This panel closes the lower part of a bay in the end of a machine bench, keeping feet and offcuts away from the hydraulic unit inside. The bay is 425 mm wide between two square posts and stands on a 60 mm wide tube with a 5 mm wall; the panel's face should lie 3 mm behind the posts' outer faces, and two M5 button screws can enter the tube's top from above, 20 mm behind that outer face and 171 mm to each side of the bay's middle. Hoses to a moving cylinder cross the bay from 330 mm above the tube upward and must stay free, in a workshop with copper dust and oil; 200 panels are needed a year.

Folded sheet suits 200 a year, since laser and press brake need no dedicated tool. I use 2 mm DC01, powder coated against oil and handling.

- **Width:** 422 mm leaves 1.5 mm at each post for coating and the posts' welding error.
- **Height:** 300 mm stops 30 mm short of the hoses.
- **Foot:** a 26 mm flange turns inward and rests on the tube. Its two 5.5 mm holes lie 17 mm behind the panel's face, which puts them over the threads when the face is 3 mm back.
- **Top:** this edge is free, because nothing crosses the bay there to screw to. An equal 26 mm flange keeps it straight, but doesn't hold it against a kick, since the panel stands on its foot alone: 200 N at the top bends the 2 mm sheet 30 mm inward, with 213 MPa at the foot, and DC01 may yield from 140 MPa. So I ask the posts' designer to weld a steel stop to each post behind the panel, reaching 30 mm into the bay, 20 mm high and 8 mm thick, with its top 290 mm above the tube and its front 6 mm behind the post's outer face. That is 1 mm behind the sheet and 8 mm under the top flange, so the panel still goes in from outside. A kick closes the 1 mm, and the flange then carries it across the 365 mm between the stops: 200 N in the middle makes 81 MPa in the flange alone and bends it 0.3 mm.

The screws go in from inside the bench, so the outside stays smooth.

CAD program (FreeCAD, mm):

```python
"""Shear bay panel. Sheet with a flange at top and foot."""

import FreeCAD as App
import Part
from FreeCAD import Vector

SIDES = (-1, 1)
CLEARANCE = {5: 5.5}
TUBE = 60
END_POST_Y = [515, 815]
LOW_PANEL_H, PANEL_T, PANEL_FLANGE, PANEL_GAP = 300, 2, 26, 1.5

width = END_POST_Y[0] - TUBE / 2 - TUBE - 2 * PANEL_GAP
height = LOW_PANEL_H


def rounded_block(y, z0, z1, depth, radius):
    """A block as wide as the panel, its two long edges at y rounded."""
    block = Part.makeBox(width, depth, z1 - z0, Vector(-width / 2, y, z0))
    edges = [e for e in block.Edges
             if abs(e.CenterOfMass.x) < 1e-6 and abs(e.CenterOfMass.y - y) < 1e-6]
    return block.makeFillet(radius, edges)


# sheet bent with an inside radius of its thickness
panel = rounded_block(0, 0, height, PANEL_FLANGE, 2 * PANEL_T)
panel = panel.cut(rounded_block(PANEL_T, PANEL_T, height - PANEL_T, PANEL_FLANGE, PANEL_T))

# clearance holes in the foot flange
holes = [Part.makeCylinder(CLEARANCE[5] / 2, PANEL_T + 2, Vector(s * (width / 2 - 40), 17, -1))
         for s in SIDES]
panel = panel.cut(Part.makeCompound(holes))

result = panel
Part.show(result)
```
